Behind the cab of a toy truck stands a sleeper box, split on the centre plane; design its right half. Sizes are x from that plane, y back from the deck's front, z up from the floor. The deck's top is at z 37.3, behind a hump that ends at y 26.8 and is z 42 high, with lugs at x 26.3 to 28.3 that have 2.7 mm holes at y 38 and 66, z 41. The left half offers screw pilots at (y 83.3, z 45) and (77.9, 72), and a roof tab at y 38 that reaches 2 mm across. Inside, a gearbox and its motor tags reach x 11.8 and, below z 47, y 78.3, and a rod at x 16.3 to 18.7 sweeps back to y 73. In the front, legs reach into the box out to x 22 and, as they swing, up to z 60; the gearbox goes up to z 70. A cab arm at x 25.2 to 27.2 swings a quarter turn about (47.2, 73.6) on a peg with a 4.4 mm shank and a 6.2 x 0.9 mm head. Two 2.5 mm studs of an exhaust stack come through the back at x 21.5, z 46 and 57. The robot's torso stops against the front at x 15.2, z 83, with about 4 N. We need 100,000 a year.

Most of this half is a shell that has to miss what moves inside it. I mould it in yellow ABS with 1.4 mm walls and pull it sideways, so the open centre plane is also the mould's opening. The arm's slot in the front and the stack's two holes in the back lie across that pull, so the mould needs a slide at the front and one at the back.

Two places would miss the 1.4 mm if they were solid. The raised panel would make the flank 3 mm thick, and the plinth at the front foot would be a lump of 4.3 mm; they would sink, and cool about five and nine times as slowly as the walls. So I core both from inside. Behind the panel the room follows it at 1.4 mm, out to x 30.2, and the peg at y 66 is rooted there. The plinth has a pocket from the front opening out to x 29.6, at y 28.3 to 29.5 and z 38.8 to 45.1.

The back wall stands at y 75.8, which leaves the rod about 1 mm. The gearbox reaches further, so a bulge 13.8 mm wide steps back to y 80.6 round it. The front is open for the legs up to z 82.5, and the strip left above takes the torso's stop. A slot lets the cab's arm swing, and beside it a boss is bored and recessed so that the peg's head lies flush.

Between that slot and the front opening stands a post 15 mm long. With the opening at its full width all the way up, the post would be only 1.2 x 1.4 mm. Pressed in the middle it would break at about 8 N (8 x 40 MPa x 0.39 mm³ / 15 mm), which a child's finger easily gives, and leave sharp stumps. So above z 62, clear of the legs, the opening ends at x 18; the post is 6.9 mm wide and bears about 48 N, or 24 N if its ends gave no hold against bending.

Two pegs enter the deck's lugs from the side. Two ears, 2 mm thick, stand behind the back wall, where a driver reaches them. A tab at y 42 goes under the left half's roof and keeps the seam level.

The part in build123d (millimetres):

```python
"""Right sleeper: drawn at plus x, then mirrored to minus x, where it stands."""

from functools import cache
from math import atan2, cos, degrees, dist, radians, sin, sqrt, tan
from build123d import *

WALL = 1.4
THIN = 1.2
DRAFT = 1
RIB_DRAFT = 0.6
PLAY = 0.2  # on the diameter of a running fit
CEMENT = 0.1  # on the diameter of a cemented peg
GAP = 0.3  # between faces that pass each other
LEAD = 0.3  # lead-in chamfers
PEG = 2.5
CLEAR = 2.6
BOSS = 4.6


def swung(point, centre, angle):
    """A point turned anticlockwise about a centre."""
    u, v, a = point[0] - centre[0], point[1] - centre[1], radians(angle)
    return centre[0] + u * cos(a) - v * sin(a), centre[1] + u * sin(a) + v * cos(a)


def step(point, length, angle):
    """The point that lies a length away, at an angle."""
    return swung((point[0] + length, point[1]), point, angle)


def bearing(a, b):
    """The angle of the line from a to b."""
    return degrees(atan2(b[1] - a[1], b[0] - a[0]))


LIFT = (25, 36)
LIFT_ANGLE = 90
CHEST = (5, 109)
NECK = (19, 144.5)
BONNET_TILT = 18  # the bonnet stands this much further nose-down on the robot than on the truck
CHEST_DOWN = swung(CHEST, LIFT, LIFT_ANGLE)
NECK_DOWN = swung((NECK[0] - CHEST[0] + CHEST_DOWN[0], NECK[1] - CHEST[1] + CHEST_DOWN[1]), CHEST_DOWN, -BONNET_TILT)
CAB_PIVOT = ((NECK_DOWN[0] + NECK[1] - NECK_DOWN[1] + NECK[0]) / 2, (NECK_DOWN[0] + NECK[1] + NECK_DOWN[1] - NECK[0]) / 2)  # a quarter turn
GEARBOX_LUG = 2
DECK_TOP_Z = 37.3
DECK_OPEN_X = 22
HUMP_Y = (16, 26.8)
SLEEPER_PEGS, SLEEPER_PEG_Z, SLEEPER_LUG_X = (38, 66), 41, (26.3, 28.3)
SLEEPER_X, SLEEPER_Y, SLEEPER_Z, SLEEPER_CREASES = 30, (29.5, 75.8), 90.5, (41.5, 65.5)
SLEEPER_BULGE_X = 13.8
SLEEPER_BULGE_Y = 80.6
SLEEPER_SCREWS = [(83.3, 45), (77.9, 72)]
SLEEPER_POST = (18, 62)  # the post beside the arm's slot begins at this x, above this z
CAB_ARM_X = (25.2, 27.2)
CAB_PEG = 4.4
CAB_PEG_HEAD = (6.2, 0.9)
ROOF_TAB_YS = (38, 42)  # each half reaches under the other's roof
STACK_PEGS = (46, 57)
STACK_PEG_X = 21.5  # outboard of the rod's tail, and inside the sleeper's mouth, through which they are staked


def plane(axis, level):
    """The sketch plane square to an axis."""
    return {"x": Plane.YZ.offset(level), "y": Plane.XZ.offset(-level), "z": Plane.XY.offset(level)}[axis]


def point(axis, level, at):
    """A sketch point in space."""
    return tuple(plane(axis, level).from_local_coords(tuple(at)))


def way(axis, sign=1):
    """The direction along an axis."""
    return Vector(*(a == axis for a in "xyz")) * (1 if sign > 0 else -1)


def rect(u0, u1, v0, v1, radius=0):
    return [(u0, v0, radius), (u1, v0, radius), (u1, v1, radius), (u0, v1, radius)]


def slot(a, b, width):
    """A round-ended outline about the line from a to b."""
    return [(*step(p, width / sqrt(2), bearing(a, b) + turn), width / 2) for p, turn in ((a, 135), (a, 225), (b, -45), (b, 45))]


def inset(corners, by):
    """An outline moved inward, with its radii."""
    hand = 1 if sum(a[0] * b[1] - b[0] * a[1] for a, b in zip(corners, corners[1:] + corners[:1])) > 0 else -1
    moved = []
    for before, here, after in zip(corners[-1:] + corners, corners, corners[1:] + corners[:1]):
        turn = (bearing(here, after) - bearing(before, here) + 180) % 360 - 180
        radius = here[2] - by * (1 if turn * hand > 0 else -1) if here[2:] and here[2] else 0
        moved.append((*step(here, hand * by / cos(radians(turn / 2)), bearing(before, here) + turn / 2 + 90), radius if radius > 0.15 else 0))
    return moved


def rounded(corners):
    """The lines and arcs of an outline."""
    runs, edges = [], []
    for before, here, after in zip(corners[-1:] + corners, corners, corners[1:] + corners[:1]):
        radius, turn = here[2] if here[2:] else 0, (bearing(here, after) - bearing(before, here) + 180) % 360 - 180
        reach, crown = radius * abs(tan(radians(turn / 2))), radius / cos(radians(turn / 2)) - radius
        runs.append((step(here, reach, bearing(here, before)), step(here, crown, bearing(before, here) + turn / 2 + (90 if turn > 0 else -90)),
                     step(here, reach, bearing(here, after))))
    for (start, middle, end), following in zip(runs, runs[1:] + runs[:1]):
        if dist(start, end) > 1e-6:
            edges.append(Edge.make_three_point_arc(start, middle, end))
        if dist(end, following[0]) > 1e-6:
            edges.append(Edge.make_line(end, following[0]))
    return edges


def sketch(axis, level, corners):
    with BuildSketch(plane(axis, level), mode=Mode.PRIVATE) as outline:
        make_face(rounded(corners))
    return outline.sketch


def prism(axis, start, end, corners, angle=0, edge=0):
    """An outline extruded from start to end, narrowing on the way by a draft angle, with a radius round its end."""
    along = way(axis, end - start)
    with BuildPart(mode=Mode.PRIVATE) as feature:
        extrude(sketch(axis, start, corners), abs(end - start), dir=along)
        if angle:
            draft([f for f in feature.faces() if abs(f.normal_at().dot(along)) < 0.5], Plane(point(axis, start, (0, 0)), z_dir=along), angle)
        if edge > 0:
            fillet(feature.faces().sort_by(Axis((0, 0, 0), along))[-1].edges(), edge)
    return feature.part


def blend(axis, *sections):
    """A ruled loft through (level, outline) sections."""
    with BuildPart(mode=Mode.PRIVATE) as feature:
        loft([sketch(axis, level, corners) for level, corners in sections], ruled=True)
    return feature.part


def turned(axis, at, profile):
    """A revolve of (level, radius) corners about an axis through a sketch point."""
    frame = Plane(point(axis, 0, at), x_dir=way(axis), z_dir=way("yzx"["xyz".index(axis)]))
    with BuildPart(mode=Mode.PRIVATE) as feature:
        with BuildSketch(frame):
            make_face(rounded(profile))
        revolve(axis=Axis(frame.origin, way(axis)))
    return feature.part


def bar(axis, start, end, at, d, angle=0, lead=0):
    """A round boss, peg or hole from start to end, narrowing by a draft angle, with a lead-in chamfer at its end."""
    tip, back = d / 2 - abs(end - start) * tan(radians(angle)), lead if end < start else -lead
    return turned(axis, at, [(start, 0), (start, d / 2), *([(end + back, tip)] if lead else []), (end, tip - lead), (end, 0)])


def bore(axis, mouth, end, at, d, angle=0):
    """A hole with a lead-in chamfer at its mouth."""
    into = LEAD if end > mouth else -LEAD
    return turned(axis, at, [(mouth, 0), (mouth, d / 2 + LEAD), (mouth + into, d / 2), (end, d / 2 - abs(end - mouth) * tan(radians(angle))),
                             (end, 0)])


def pad(*solids):
    add(list(solids))


def pocket(*solids):
    add(list(solids), mode=Mode.SUBTRACT)


def sharp_edges(part, inside):
    """The sharp inside or outside edges of a body."""
    normals, sharp = {}, ShapeList()
    for face in part.faces():
        for edge in face.edges():
            normal = face.normal_at(edge @ 0.5)
            if edge in normals and normals[edge].cross(normal).dot(edge % 0.5) * (1 if inside else -1) > 0.3:
                sharp.append(edge)
            normals[edge] = normal
    return sharp


def coved(room, t):
    """The room t inside a skin; behind a whole wall, its corners have half of that as their radius."""
    if t < THIN:
        return room
    with BuildPart(mode=Mode.PRIVATE) as feature:
        add(room)
        fillet(sharp_edges(feature.part, inside=False), t / 2)
    return feature.part


def sleeper_body(t):
    """The left half of the sleeper; its room is open below, inward and between the front posts."""
    low, (front, rear) = DECK_TOP_Z - 0.25 - 5 * t, SLEEPER_Y

    def side(by, top):
        return inset([(front, low), (rear, low), (rear, 66), (rear - 3, top - 4), (rear - 9, top), (front + 5.5, top), (front, top - 7.5)], by)

    shell = blend("x", (-t, side(t - 0.02 * t, SLEEPER_Z)), (SLEEPER_X - 5 - t / 2, side(t + 0.3, SLEEPER_Z)),
                  (SLEEPER_X - t, side(t + 0.4, SLEEPER_Z - 4 + t / 3)))
    bulge = prism("x", -t, SLEEPER_BULGE_X - t, inset([(rear - 8, low + 0.3), (SLEEPER_BULGE_Y, low + 0.3), (SLEEPER_BULGE_Y, 50), (rear - 8, 62)], t), DRAFT)
    return coved(shell, t) + coved(bulge, t)


def raised_panel(t):
    """The raised panel on the flank (t = 0), or the room t behind it, which is open below."""
    rear, low = SLEEPER_Y[1] - 1.15 * t, DECK_TOP_Z - 5 * t
    return blend("x", (SLEEPER_X - 0.2 - t, [(51, low + 0.3), (rear - 0.6, low + 0.3), (rear - 0.6, 66), (rear - 3.4, 82), (51, 85)]),
                 (SLEEPER_X + 1.6 - t, [(61.5, low + 0.4), (rear - 0.7, low + 0.4), (rear - 0.7, 65.5), (rear - 1, 66), (61.5, 66)]))


def sleeper_mouth():
    """The open front of the sleeper, in which the legs stand; above them it is narrower, for the post's sake."""
    x, z = SLEEPER_POST
    opening = prism("x", -2, DECK_OPEN_X + 1.7, rect(20, SLEEPER_Y[0] + 2.2, 20, SLEEPER_Z - 8), DRAFT)
    return opening - prism("x", x, 40, rect(0, 50, z, 100), -DRAFT)


def sleeper_slot():
    """The cab's arm swings through this."""
    return prism("x", CAB_ARM_X[0] - GAP, CAB_ARM_X[1] + GAP, rect(10, CAB_PIVOT[0] + 6.5, CAB_PIVOT[1] - 6.5, 120))


def stack_holes(out=80):
    return [bar("y", SLEEPER_Y[1] - 3, out, (STACK_PEG_X, z), PEG + PLAY) for z in STACK_PEGS]


def cab_peg_seat():
    """The peg's head lies flush."""
    floor = SLEEPER_X - CAB_PEG_HEAD[1]
    return [bar("x", floor, SLEEPER_X + 2, CAB_PIVOT, CAB_PEG_HEAD[0] + PLAY), bore("x", floor, CAB_ARM_X[1], CAB_PIVOT, CAB_PEG + CEMENT)]


def roof_tab(y):
    """A rib under the roof that runs on past the seam."""
    under = SLEEPER_Z - WALL
    rib = prism("x", CAB_ARM_X[0] - GAP, -2, rect(y - 1, y + 1, under - 1.8, under + 0.7), RIB_DRAFT)
    return rib - prism("y", y - 2, y + 2, [(-3, under - 0.8), (-1.2, under - 0.05), (0, under - 0.05), (0, under + 2), (-3, under + 2)])


@cache
def sleeper_panel():
    with BuildPart() as panel:
        pad(sleeper_body(0))
        pad(raised_panel(0))
        pad(prism("x", DECK_OPEN_X + 0.4, SLEEPER_X + 1.4, rect(HUMP_Y[1] + 0.1, SLEEPER_Y[0] + 1, DECK_TOP_Z + 0.1, 46.5), DRAFT))  # plinth
        pocket(sleeper_body(WALL), sleeper_mouth(), sleeper_slot())
        # Panel and plinth are cored, so that they don't sink
        pocket(raised_panel(WALL), prism("x", DECK_OPEN_X + 1, SLEEPER_X - 0.4,
                                         rect(HUMP_Y[1] + 0.1 + WALL, SLEEPER_Y[0], DECK_TOP_Z + 0.1 + WALL, 46.5 - WALL), RIB_DRAFT))
        pocket(*[prism("z", z - 0.3, z + 0.3,
                       [(SLEEPER_X - 0.3, 34), (SLEEPER_X - 0.3, 52), (SLEEPER_X + 1.25, 61.5), (SLEEPER_X + 1.25, 80), (40, 80), (40, 34)])
                 for z in SLEEPER_CREASES])
        pad(bar("x", SLEEPER_X - 1, CAB_ARM_X[1] + GAP, CAB_PIVOT, CAB_PEG_HEAD[0] + 2 * THIN))
        pocket(*cab_peg_seat(), *stack_holes())
        pad(*[bar("x", root, SLEEPER_LUG_X[0] - 0.3, (y, SLEEPER_PEG_Z), PEG, lead=LEAD)
              for y, root in zip(SLEEPER_PEGS, (SLEEPER_X - 1, SLEEPER_X + 0.6))])  # the rear one stands in the raised panel
    return panel.part


def screw_ears(places, toward, length):
    """Ears on a split case, each tied to the wall that lies toward an angle."""
    return [prism("x", 0, length, slot(at, step(at, 1.1, angle), BOSS + 0.2), RIB_DRAFT) for at, angle in zip(places, toward)]


with BuildPart() as sleeper:
    add(sleeper_panel())
    pad(*screw_ears(SLEEPER_SCREWS, (180, 180), GEARBOX_LUG), roof_tab(ROOF_TAB_YS[1]))
    pocket(*[bar("x", 0, GEARBOX_LUG, at, CLEAR) for at in SLEEPER_SCREWS])
    mirror(about=Plane.YZ, mode=Mode.REPLACE)

result = sleeper.part
```
